In a robot's gripper this part carries one finger 18 mm outward, along +y. Its pinion turns about x = 7, y = 0 (x up, z forward) and has 12 teeth of module 1, shifted by 0.3, from z = 36 to 41. The part runs above the pinion in a greased tunnel, x = 12.1 to 17.6, z = 35.8 to 41.2. The tunnel ends at a wall at y = -26.5 and is open below, but has a groove in its front wall, x = 14.8 to 17.6, to z = 43.2. The finger's pocket lies lower: x = -11.6 to -6.4, y = 13.4 to 23.6 when shut, z = 45.2 to 51. An opposite rack below the pinion ends at y = 22.5 when shut. At stall the servo pushes with 92 N, which the finger passes on at x = -44 at worst. Sixty are needed a year.

The teeth are above and the finger below, so the piece is a toothed bar with a leg at its outer end. The leg starts at y = 23, 0.5 mm past the opposite rack, and ends in a foot with a tab, 5 × 10 mm, that reaches forward into the finger and is bonded there.

The leg is 5 × 5 mm. At stall its section below the 3 mm corner radius sees 92 × 53.3 / 20.8 = 236 MPa. Mild steel would begin to yield there, and its teeth would wear. 42CrMo4, quenched and tempered to 34 HRC, covers both.

Nothing supports the bar from below, so a rib of 2.4 × 2 mm along its front hangs in the tunnel's groove. Nine tooth gaps cover the stroke, with 2.85 mm of bar left behind them. With the rib, that section has a modulus of 8.2 mm³. At stall it sees up to 92 × 60 / 8.2 = 673 MPa behind the outermost gap, far more than the leg; the 42CrMo4 yields near 900 MPa, so it holds. It is milled from bar in two set-ups, tumbled and blackened.

The model, in OpenSCAD:

```openscad
// Upper rack.

$fn = 96;

GEAR_X = 7;
GEAR_MODULE = 1;
GEAR_TEETH = 12;
GEAR_SHIFT = 0.3;
RACK_Z = [36, 41];
RACK_BACKLASH = 0.16;
RACK_BACK = 10.4;
RACK_RIB = [2.4, 2];
RACK_GAPS = [-7, 1];  // first and last
RACK_CORNER = 3;
RACK_TAIL = 26;
RACK_LEG_Y = [23, 28];  // the upper rack's leg comes down past the lower rack's tail
TAB_X = [-11.5, -6.5];  // the tab that a finger is bonded on
TAB_Y = [13.5, 23.5];
TAB_Z = 51;
eps = 0.01;

RACK_LINE = GEAR_MODULE * (GEAR_TEETH / 2 + GEAR_SHIFT);
RACK_TIP = RACK_LINE - GEAR_MODULE;
RIB_X = [GEAR_X + RACK_BACK - RACK_RIB[0], GEAR_X + RACK_BACK];

step = PI * GEAR_MODULE;
flank = tan(20);
root = RACK_LINE + 1.25 * GEAR_MODULE;
half = (step / 2 + RACK_BACKLASH) / 2;

module block(x, y, z) {
    translate([x[0], y[0], z[0]])
        cube([x[1] - x[0], y[1] - y[0], z[1] - z[0]]);
}

// The upper rack drives the right finger; it ends in a foot that carries its finger's tab.
module rack_outline() {
    tip = GEAR_X + RACK_TIP;
    back = GEAR_X + RACK_BACK;
    offset(r = -RACK_CORNER) offset(delta = RACK_CORNER)
        polygon([
            [back, -RACK_TAIL],
            [back, RACK_LEG_Y[1]],
            [TAB_X[0], RACK_LEG_Y[1]],
            [TAB_X[0], TAB_Y[0]],
            [TAB_X[1], TAB_Y[0]],
            [TAB_X[1], RACK_LEG_Y[0]],
            [tip, RACK_LEG_Y[0]],
            [tip, -RACK_TAIL]
        ]);
}

// The space between two teeth, its flanks carried on past the tips by eps.
module gap() {
    mouth = RACK_TIP - eps;
    polygon([
        for (p = [[mouth, -1], [root, -1], [root, 1], [mouth, 1]])
            [GEAR_X + p[0], p[1] * (half + (RACK_LINE - p[0]) * flank)]
    ]);
}

union() {
    translate([0, 0, RACK_Z[0]])
        linear_extrude(height = RACK_Z[1] - RACK_Z[0])
            difference() {
                rack_outline();
                for (k = [RACK_GAPS[0] : RACK_GAPS[1]])
                    translate([0, (k + 0.5) * step]) gap();
            }
    block(TAB_X, TAB_Y, [RACK_Z[0], TAB_Z]);
    block(RIB_X, [-RACK_TAIL, RACK_LEG_Y[1]], [RACK_Z[0], RACK_Z[1] + RACK_RIB[1]]);
}
```
